In a robot's forearm a servo motor, 36 N m at its peak, drives a parallel tube 172 mm away at equal speed, through an H8M toothed belt 600 mm long and 20 mm wide; this pulley sits on the motor, 1,000 a year. From the motor's flange, its 24 mm shaft with an 8x7 mm key ends at 40 mm, the belt's middle lies at 114 mm, and a bearing of 40 mm bore stands ready at 81 to 96 mm to take the belt's pull. Motor and pulley are withdrawn backwards together through a 104 mm opening, and the belt stays behind.

The belt's length sets the teeth: (600 − 2 × 172) / 8 = 32. At 36 N m the belt then pulls with 36 / 0.0407 = 880 N, 74 mm beyond the end of the shaft.

A long hub bridges that distance. It is 40 mm thick and starts 6 mm ahead of the flange, so 34 mm of it grip the shaft. It runs through the bearing, whose middle is only 25.5 mm from the belt's. The motor's own bearings are thus spared most of the pull.

There is one flange, 87 mm across, on the motor's side. The pulley can slip out of the belt backwards and pass the opening. The toothed face is 22 mm wide for the 20 mm belt. I turn it from C45, mill the grooves and broach the keyway right through; at the keyway's corners 4.2 mm of hub remain.

The flange is one piece with the pulley and stands 7 mm above the grooves' floor, so a hob or disc cutter has no way out. I mill the grooves from the free end instead, with a 5 mm end mill parallel to the bore. Its radius of 2.5 mm fits their root radius of 2.68 mm, it has to reach 22 mm deep, and its flat end leaves them square at the flange.

The model, in CadQuery:

```python
"""A4 motor pulley. z = 0 lies where the teeth begin, 103 mm ahead of the motor's flange; z points away from the motor."""

import math
import cadquery as cq

LEAD_IN = 0.5
SEAT = 0.01
B6008_BORE = 40
SHAFT = 24  # the wrist motor's
KEY_WIDTH, KEY_HEIGHT, KEY_SUNK = 8, 7, 4  # keys to DIN 6885 A; in the wrist drive they sit shallower, to spare the tubes' walls
PITCH, LAND, FACE, FLANGE = 8, 0.69, 22, 2  # ISO 13050 H8M
GROOVE_DEPTH, GROOVE_ROOT, GROOVE_FLANK, GROOVE_TIP = 3.6, 2.63, 7, 1.02  # ISO 13050, from 28 teeth on
REAR_TEETH = 32
A4_REAR_BELT = 103  # foot of the pulley's teeth ahead of the motor flange


def polar(radius, angle):
    return cq.Vector(radius * math.cos(math.radians(angle)), radius * math.sin(math.radians(angle)))


def mirrored(p):
    return cq.Vector(p.x, -p.y)


teeth, bore, hub, length = REAR_TEETH, SHAFT, B6008_BORE + SEAT, A4_REAR_BELT - 6
rim = teeth * PITCH / (2 * math.pi) - LAND
nose = (bore + 5) / 2
flange = (round(2 * rim) + 7) / 2
tight = (bore - 0.02) / 2
shoulder = 1.5 - length

# The (radius, z) section, with a lead-in at each edge
pulley = (
    cq.Workplane("XZ")
    .polyline([
        (nose - LEAD_IN, -length), (nose, LEAD_IN - length), (nose, shoulder),
        (hub / 2 - LEAD_IN, shoulder), (hub / 2, shoulder + LEAD_IN), (hub / 2, -FLANGE),
        (flange - LEAD_IN, -FLANGE), (flange, LEAD_IN - FLANGE), (flange, -LEAD_IN), (flange - LEAD_IN, 0),
        (rim, 0), (rim, FACE - LEAD_IN), (rim - LEAD_IN, FACE),
        (tight + LEAD_IN, FACE), (tight, FACE - LEAD_IN), (tight, LEAD_IN - length), (tight + LEAD_IN, -length),
    ])
    .close()
    .revolve(360, (0, 0, 0), (0, 1, 0))
)

# The groove on x: the root's arc, then, after a straight flank, the tip's
along, aside = polar(1, GROOVE_FLANK), polar(1, GROOVE_FLANK + 90)
root = cq.Vector(rim - GROOVE_DEPTH + GROOVE_ROOT, 0)
foot = root + aside * (GROOVE_ROOT + GROOVE_TIP)
tip = foot + along * (math.sqrt((rim - GROOVE_TIP) ** 2 - foot.dot(aside) ** 2) - foot.dot(along))
root_end = root + aside * GROOVE_ROOT
tip_start = tip - aside * GROOVE_TIP
tip_end = tip.normalized() * rim
tip_middle = tip + (tip_start + tip_end - tip * 2).normalized() * GROOVE_TIP
outer = tip_end * 1.1

groove = (
    cq.Workplane("XY")
    .moveTo(outer.x, -outer.y)
    .lineTo(tip_end.x, -tip_end.y)
    .threePointArc(mirrored(tip_middle), mirrored(tip_start))
    .lineTo(root_end.x, -root_end.y)
    .threePointArc((root.x - GROOVE_ROOT, 0), root_end)
    .lineTo(tip_start.x, tip_start.y)
    .threePointArc(tip_middle, tip_end)
    .lineTo(outer.x, outer.y)
    .close()
    .extrude(FACE)
)
grooves = (
    cq.Workplane("XY")
    .polarArray(0, 0, 360, teeth)
    .eachpoint(lambda loc: groove.val().moved(loc))
)

# From the axis to the floor of the hub's keyway
key_top = bore / 2 + KEY_HEIGHT - KEY_SUNK + 0.3
keyway = (
    cq.Workplane("XY", origin=(0, 0, -length))
    .box(key_top, KEY_WIDTH, length + FACE, centered=(False, True, False))
)

result = pulley.cut(grooves).cut(keyway)
```
